This torsion spring closes the finger that clamps a glass slide on a microscope's stage. It surrounds a pivot neck 9.2 mm in diameter, in a space 2.55 mm high between the holder's sheet and the pivot's 19 mm head. Two upright lugs, one on the fixed holder and one on the finger, stand 10.6 to 11.6 mm behind the pivot's centre with their facing edges 6 mm to each side; opening the finger by 36 degrees brings its lug towards the other. At a thumb tab 20 mm from the pivot, the user should feel at least 1 N with a slide clamped and no more than 4 N fully open, many times a day. Ethanol reaches the spring during wiping. Annual quantity: 4,000.

The space under the pivot's head is 2.55 mm high, which suits one and a half turns of 0.8 mm wire: 2.1 mm in all. When the spring is fitted, the half turn brings both legs out at the rear, parallel and 11.2 mm apart, against the inner edges of the lugs.

With the legs' bending counted as 0.21 turn, the rate is 206,000 x 0.8⁴/(64 x 11.2 x 1.71) = 69 N mm per radian. A preload of 26 N mm gives 1.3 N at the tab. Opening by 36 degrees adds 43 N mm, so the user feels about 3.5 N. The wire then sees 32 x 69/(π x 0.8³) = 1,370 MPa, high even for hard spring wire, so its life is to be tested.

The program draws the spring free, as it is wound. Wound with parallel legs it would have no preload, and the tab would give 0 N instead of 1 N with a slide clamped. So the free legs spread towards their tips, with 26/69 radian, or 22 degrees, between them, and are pressed parallel to go between the lugs. This winds the coil from 1.44 turns to one and a half and narrows it, so its mean diameter is 11.7 mm free, to be 11.2 mm when fitted.

Opening winds the coil tighter. Its inside shrinks from 10.4 to about 9.7 mm and still clears the 9.2 mm neck. Legs 13.5 mm long reach 1.9 mm past the lugs, so they can't slip off. The wire is blackened.

The part in CadQuery (millimetres):

```python
"""Finger spring, free, as it is wound; its legs are pressed parallel when it is fitted.

The pivot's axis is Z. One leg points to -Y, the rear, and the other spreads from it towards -X.
"""

import cadquery as cq

# Coil as fitted with a slide clamped
COIL_R, COIL_WIRE, COIL_PITCH, COIL_TURNS, COIL_LEG = 5.6, 0.8, 0.85, 1.5, 13.5
LEG_SPREAD = 22  # degrees between the free legs, for the preload
COIL_FREE = COIL_TURNS / (COIL_TURNS - LEG_SPREAD / 360)  # the free coil is wider by this factor

coil = cq.Wire.makeHelix(COIL_PITCH * COIL_FREE, COIL_PITCH * COIL_TURNS, COIL_R * COIL_FREE).Edges()[0]
start, start_dir = coil.positionAt(0), coil.tangentAt(0)
end, end_dir = coil.positionAt(1), coil.tangentAt(1)

leg_start = start - start_dir * COIL_LEG
wire = cq.Wire.assembleEdges(
    [
        cq.Edge.makeLine(leg_start, start),
        coil,
        cq.Edge.makeLine(end, end + end_dir * COIL_LEG),
    ]
)

spring = (
    cq.Workplane(cq.Plane(origin=leg_start, normal=start_dir))
    .circle(COIL_WIRE / 2)
    .sweep(wire, transition="transformed")
)

result = spring
```
